In two joints of a robot arm, a thin output bearing must be clamped lengthwise in an aluminium housing. Its outer ring has no room for screws.

- The housing has an M102 x 1 thread ahead of the bearing.
- The outer ring is steel, 100 mm in outside diameter and 10 mm wide. The inner part turns and is 96 mm across.
- From the bearing's face to the shaft seal there are 9 mm.
- The moving arm tilts the bearing with up to 250 N m, and the outer ring must not lift.
- The joint warms by up to 60 K, and the clamp must stay tight.
- It must be possible to undo it for service with a socket from the front.

Quantity: 600 a year.

To stop the ring lifting on one side, the clamp needs about 2 x 250 / 0.049 = 10 kN. Tightened to 200 N m, an M102 thread gives roughly 200 / (0.13 x 0.102) = 15 kN.

A steel nut would lose much of that when warm. The housing's thread would grow 51 x 0.000012 x 60 = 0.037 mm more in radius, and its sloping flanks would turn this into 0.02 mm of slack. The nut is therefore aluminium too, 7075-T6 for strength, turned from tube. Anodising keeps its thread from galling.

The steel outer ring still grows 10 x 0.000012 x 60 = 0.007 mm less in width than the aluminium round it, and the nut must follow. It is thin enough to act as a spring. At 15 kN the thread's flanks press it inward with 15 x 0.58 = 8.7 kN. On its section of about 17 mm² that is 8700 / (2 x 3.14 x 17) = 81 MPa, which squeezes it by 0.057 mm in radius and gives 0.033 mm of spring lengthwise. The warm joint keeps about 15 x (1 - 0.007 / 0.033) = 12 kN, above the 10 kN needed.

The bore is 97 mm, 0.5 mm clear of the turning part, and still leaves a face that bears on the outer ring. Height is 8 mm of the 9 available.

Six notches, 6 mm wide and 2 mm deep, are milled across the front for a castellated socket. They cut right through the narrow ring, so the socket grips its full width. Thread locker secures it.

The part in FreeCAD (millimetres):

```python
"""Medium ring nut. Clamps the medium output bearing's outer ring onto the motor case, whose own screws take the gear's torque.
It is aluminium, so that it grows with its housing and stays tight in a warm joint; its thread is anodised against galling.
z = 0 is the housing's mouth. The bearing's face is at z = -13, and the notches are toward the mouth."""

import FreeCAD as App
import Part
from FreeCAD import Vector

GEAR_WIDE = 14
CROSS_DROP = 1
SPLINE_TOP = 2  # the circular spline's front face

# tightened to 200 N m with a castellated socket, on low-strength thread locker
THREAD = 102
BORE = 97
HIGH = 8
CHAMFER = 0.7
NOTCHES = 6
NOTCH = (6, 2)

z_spline = SPLINE_TOP - GEAR_WIDE
z_cross = z_spline - CROSS_DROP

nut = Part.makeCylinder(THREAD / 2, HIGH, Vector(0, 0, z_cross))
rims = [e for e in nut.Edges if isinstance(e.Curve, Part.Circle)]
nut = nut.makeChamfer(CHAMFER, rims)
nut = nut.cut(Part.makeCylinder(BORE / 2, HIGH + 2, Vector(0, 0, z_cross - 1)))

wide, deep = NOTCH
notch = Part.makeBox(2 * wide, wide, deep, Vector(BORE / 2 - wide, -wide / 2, z_cross + HIGH - deep))
for k in range(NOTCHES):
    nut = nut.cut(notch.rotated(Vector(0, 0, 0), Vector(0, 0, 1), k * 360 / NOTCHES))

result = nut.removeSplitter()
Part.show(result)
```
